Two pins in a vehicle charging gun carry its 12 V auxiliary supply at 10 A, which makes 4,000 pins a year. Taking the front face of the plate that holds the pin from behind as x = 0, the 3 mm pin ends 49 mm in front; the insulating body ends at x = -3 mm in a tower of 7.6 mm diameter, whose mouth is 6 mm wide and holds an O-ring of 3 x 1.5 mm. The plate is 3 mm thick with a 4.8 mm hole, and resin covers everything behind it up to x = 11 mm, including the soldered joint to a 4 mm² core. Mating pushes or pulls with up to 20 N, thousands of times, outdoors.

A slim, stepped round part in thousands is bar work. I turn it in two set-ups from free-cutting brass and silver it, so the contact face stays low in resistance.

The pin has 7.1 mm² for 10 A, or 1.4 A/mm², so copper is not needed. Its end is rounded by 1 mm to find the socket.

A collar 6.5 mm in diameter fills the 3 mm between tower and plate. A pull lands on the tower's rim outside the 6 mm mouth, about 4.9 mm², which gives 4 MPa. A push lands on the plate round its 4.8 mm hole, over three times that area.

The 4.5 mm barrel passes through the plate and ends at x = 9, so 2 mm of resin covers it. Its bore is 2.8 mm for the stranded core and 7 mm deep before the drill point, a proper cup for solder.

CAD program (build123d, mm):

```python
"""Auxiliary contact."""

import math
from build123d import *

HEAD_L = 66
SMALL_CONTACTS = {"CC2 contact": (9, ["CC2"]), "Auxiliary contact": (17, ["A+", "A-"]), "Signal contact": (21, ["S+", "S-"]), "CC1 contact": (30, ["CC1"])}  # tip and nets
CONTACT = {"dc": (12, 16, 14, 10, 12.5, 84), "pe": (6, 12, 10, 7, 6, 80), "signal": (3, 6.5, 4.5, 2.8, None, 75)}  # pin, collar, barrel, bore; tip and end, which like the tips above count from the front of the gun's nose, HEAD_L in front of the plate
COLLAR_L = 3


def outline(corners):
    """A face with straight sides through corners (u, v) or (u, v, radius)."""
    ends, edges = [], []
    for k, corner in enumerate(corners):
        here, radius = Vector(*corner[:2]), corner[2] if len(corner) > 2 else 0
        back, ahead = ((Vector(*corners[i % len(corners)][:2]) - here).normalized() for i in (k - 1, k + 1))
        half = math.radians(back.get_angle(ahead)) / 2
        ends.append([here + way * (radius / math.tan(half)) for way in (back, ahead)])
        if radius:
            crown = here + (back + ahead).normalized() * (radius / math.sin(half) - radius)
            edges.append(Edge.make_three_point_arc(ends[-1][0], crown, ends[-1][1]))
    edges += [Edge.make_line(a[1], b[0]) for a, b in zip(ends, ends[1:] + ends[:1]) if (a[1] - b[0]).length > 1e-6]
    face = Face(Wire(edges))
    return face if face.normal_at().Z > 0 else -face


def turned(profile, axis="Z", mode=Mode.ADD):
    """Revolves corners (along the axis, diameter) or (along, diameter, corner radius)."""
    if axis == "X":
        revolve(Plane.XZ * outline([(c[0], -c[1] / 2, *c[2:]) for c in profile]), Axis.X, mode=mode)
    else:
        revolve(Plane.XZ * outline([(c[1] / 2, c[0], *c[2:]) for c in profile]), Axis.Z, mode=mode)


def contact_profile(kind, tip=None):
    """A pin, a collar whose rear face is the origin, and a barrel for the core."""
    pin, collar, barrel, bore, own_tip, end = CONTACT[kind]
    tip, end = (tip or own_tip) - HEAD_L, end - HEAD_L
    nose = 0.8 if kind == "dc" else pin / 3  # a DC pin has its lead-in on its cap
    return [(tip, 0), (tip, pin, nose), (-COLLAR_L, pin), (-COLLAR_L, collar), (0, collar), (0, barrel), (end, barrel), (end, bore), (2, bore), (2 - 0.18 * bore, 0)]


kind = "signal"
tip = SMALL_CONTACTS["Auxiliary contact"][0]

with BuildPart() as contact:
    turned(contact_profile(kind, tip), "X")

result = contact.part
```
